Behind the chamber of a vacuum oven, this conductor takes 4.1 A from a heater's tab to a porcelain terminal block. Measured from the chamber's axis and the back wall's outer face, the tab is 0.5 mm thick, spans 97 to 103 mm to one side, has its underside 130.45 mm down and is bare from 6 to 15 mm behind the wall; the terminal is an upright tunnel of 3.5 mm bore on the same side, 127 mm out and 10.2 mm behind the wall, with its mouth 179.7 mm down and a clamping screw 3.5 mm inside, and only the upper 8 mm are free. Glass sleeving of 2.2 mm bore is slid on afterwards, another live wire runs 143 mm out, the tab may reach an estimated 370 °C and shift 0.5 mm sideways, and 300 a year are needed.

One end is welded to a hot tab and the other is clamped in a cool terminal. Nickel 200 wire of 2 mm suits both: it stands the tab's heat, where copper would scale, and carries 4.1 / 3.14 = 1.3 A/mm².

The wire runs 31 mm sideways and then 56 mm down, with one bend of 5 mm radius. The long leg gives when the tab moves: even with both its ends held stiff, that takes 12 x 200,000 x 0.785 x 0.5 / 49³ = 8 N, which the weld can bear.

The hot end is hammered to 3.9 x 0.8 mm over 9 mm, because a round wire would touch the tab only along a line. The flat crosses the tab's full 6 mm and fits its bare stretch. The other end stays round, since a 3.9 mm flat would enter neither the terminal's bore nor the sleeving. It reaches 7 mm into the terminal, past the screw.

Annealed wire takes the bend and the hammering without cracking.

CAD program (CadQuery, mm):

```python
"""Short tail.

Origin: the middle of the flat end's tip, 96 mm out from the chamber's axis, 130.85 mm under it
and 9.45 mm behind the back wall's outer face. x points back toward the axis, y up, z away from the wall.
"""

import cadquery as cq

HEIGHT = 561
SHEET = 1.2  # cabinet sheet
SHELL_PLAY = 0.4
DECK_Z = 104  # top of the control bay's roof
HEATER_GROMMET = (-135, 82)
FRAME_H = HEIGHT - SHEET - SHELL_PLAY - DECK_Z
AXIS_Z = DECK_Z + FRAME_H / 2
CHAMBER = 248
WALL = 5
HALF = CHAMBER / 2 + WALL
CARD_T = 0.5
RIBBON_T = 0.15
LAYERS = (0.4, 0.4, CARD_T + 2 * RIBBON_T, 0.4, 0.5)  # liner, mica, wound card, mica, sheath
CARD_MID = HALF + sum(LAYERS[:2]) + LAYERS[2] / 2
TAB_U = 100
PORCELAIN_Z = 40
POLE_PITCH = 16
POLE_X = [HEATER_GROMMET[0] + s * POLE_PITCH / 2 for s in (-1, 1)]
NICKEL_D, NICKEL_BEND, NICKEL_LAP = 2, 5, 4  # wire, bend radius, end past the tab's middle
SPADE_L, SPADE_T, SPADE_W, SPADE_BLEND = 9, 0.4 * NICKEL_D, 1.96 * NICKEL_D, 1.2 * NICKEL_D  # the hot end, hammered flat for its spot weld
TAIL_OUT = CARD_MID + (CARD_T + SPADE_T) / 2
TAIL_END = DECK_Z + PORCELAIN_Z + 1 - AXIS_Z
SHORT_TAIL_WAY = [(NICKEL_LAP - TAB_U, -TAIL_OUT), (POLE_X[1], -TAIL_OUT), (POLE_X[1], TAIL_END)]

way = SHORT_TAIL_WAY
corner_x = way[1][0] - way[0][0]
last_y = way[2][1] - way[0][1]
wire_x = -(SPADE_L + SPADE_BLEND)  # where the round wire begins

path = (
    cq.Workplane("XY")
    .moveTo(wire_x, 0)
    .lineTo(corner_x + NICKEL_BEND, 0)
    .tangentArcPoint((-NICKEL_BEND, -NICKEL_BEND), relative=True)
    .lineTo(corner_x, last_y)
)
wire = cq.Workplane("YZ", origin=(wire_x, 0, 0)).circle(NICKEL_D / 2).sweep(path)

end = cq.Plane(origin=(0, 0, 0), xDir=(0, 0, 1), normal=(-1, 0, 0))
spade = cq.Workplane(end).rect(SPADE_W, SPADE_T).extrude(SPADE_L)
blend = (
    cq.Workplane(end)
    .workplane(offset=SPADE_L)
    .rect(SPADE_W, SPADE_T)
    .workplane(offset=SPADE_BLEND)
    .circle(NICKEL_D / 2)
    .loft()
)

result = wire.union(blend).union(spade)
```
